Chokes of a solar inverter are potted in earthed aluminium troughs. This part sets one choke in place before the silicone is poured, and keeps its winding off the metal for good.

- The trough is 75 mm wide at its flat floor, with round ends. Its walls lean out by 1.5 degrees and meet the floor in a radius of 1 mm. The chokes stand 84 mm apart.
- On each choke's axis a pin rises from the floor, 8 mm in diameter and 2 mm high, with a radius of 0.5 mm at its foot.
- The wound choke is a ring 69 mm in diameter, with an eye of 17 mm and edges rounded by 6.5 mm. It is 57 or 68 mm high, and weighs up to about 1.2 kg. It is lowered in from above.
- The winding must stay 3 mm from the side walls and 2 mm from the floor. It carries up to 1,100 V.
- Silicone must reach the winding on all sides and from below, as it carries the heat away.
- Five go into each inverter, 100,000 a year.

A closed cup would centre the choke but keep the silicone, and so the heat path, away from it. I make an open cross instead: four arms 14 mm wide, each turned up into a finger 26 mm high. The fingers cover 4 x 14 = 56 mm of the winding's 217 mm girth, about a quarter. The rest is free for silicone, also underneath between the arms.

The arms are 2 mm thick, which sets the height off the floor. The fingers' inner faces leave the winding 0.1 mm of play at their foot and lean out by 0.3 mm at the top, so the choke slides in. Above its rounded edge, 8.5 mm from the floor, the winding has 0.18 mm of play, and the wall is 3.22 mm away. With the cradle centred on its pin, 3.22 - 0.18 = 3.04 mm remain. Over the fingers the cradle measures 73.2 mm and clears the trough's walls by 0.9 mm. Its lower edge just reaches the radius round the floor, which lifts it by less than 0.01 mm.

A 9 mm eye in the middle drops over the pin and its foot radius. As drawn, it doesn't keep the cradle centred: the radii at the pin's foot and round the floor start so flat that a shift of 0.2 mm lifts the cradle by only 0.04 mm, and friction can leave it there. Then 3.04 - 0.2 = 2.84 mm remain to the wall, and the 3 mm are missed. The eye must get three small ribs that grip the pin above its foot radius and so centre the cradle; the model doesn't have them yet. The pin ends level with the arms, below the choke's own eye, and so stays 6 mm from the winding. At 100,000 a year I mould it, in flame-retardant PBT with glass fibre: it insulates, and it is stiff enough for thin fingers.

The model, in CadQuery:

```python
"""Choke cradle. A cross on the trough's pin. Its four fingers hold the winding 3 off the wall while the potting runs round and under it."""

import cadquery as cq

ROOT_R = 1
PLASTIC_DRAFT = 1
PLASTIC_R = 0.6
WINDING_D = 69
CRADLE_T, CRADLE_H, CRADLE_ARM_W, CRADLE_PLAY, CRADLE_PIN_D = 2, 26, 14, 0.1, 8


def turned(*profile):
    """A body of revolution about Z through the corners (radius, z); a third size rounds a corner."""
    points = [corner[:2] for corner in profile]
    section = cq.Sketch().polygon(points + points[:1])
    for radius, z, r in (corner for corner in profile if corner[2:]):
        section = section.vertices(cq.selectors.NearestToPointSelector((radius, z, 0))).fillet(r).reset()
    return cq.Workplane("XZ").placeSketch(section).revolve(360, (0, 0, 0), (0, 1, 0))


inner, eye, lean = WINDING_D / 2 + CRADLE_PLAY, (CRADLE_PIN_D + ROOT_R) / 2, 0.3
cross = (
    cq.Sketch()
    .rect(2 * WINDING_D, CRADLE_ARM_W)
    .rect(CRADLE_ARM_W, 2 * WINDING_D)
    .clean()
    .vertices()
    .fillet(3)
    .reset()
)
cradle = turned(
    (eye, 0),
    (inner + CRADLE_T, 0),
    (inner + CRADLE_T - lean, CRADLE_H),
    (inner + lean, CRADLE_H, 0.8),
    (inner, CRADLE_T, 2 * PLASTIC_R),
    (eye + CRADLE_PLAY, CRADLE_T),
)
arms = cq.Workplane("XY").placeSketch(cross).extrude(CRADLE_H, taper=PLASTIC_DRAFT)

result = cradle.intersect(arms, clean=True)
```
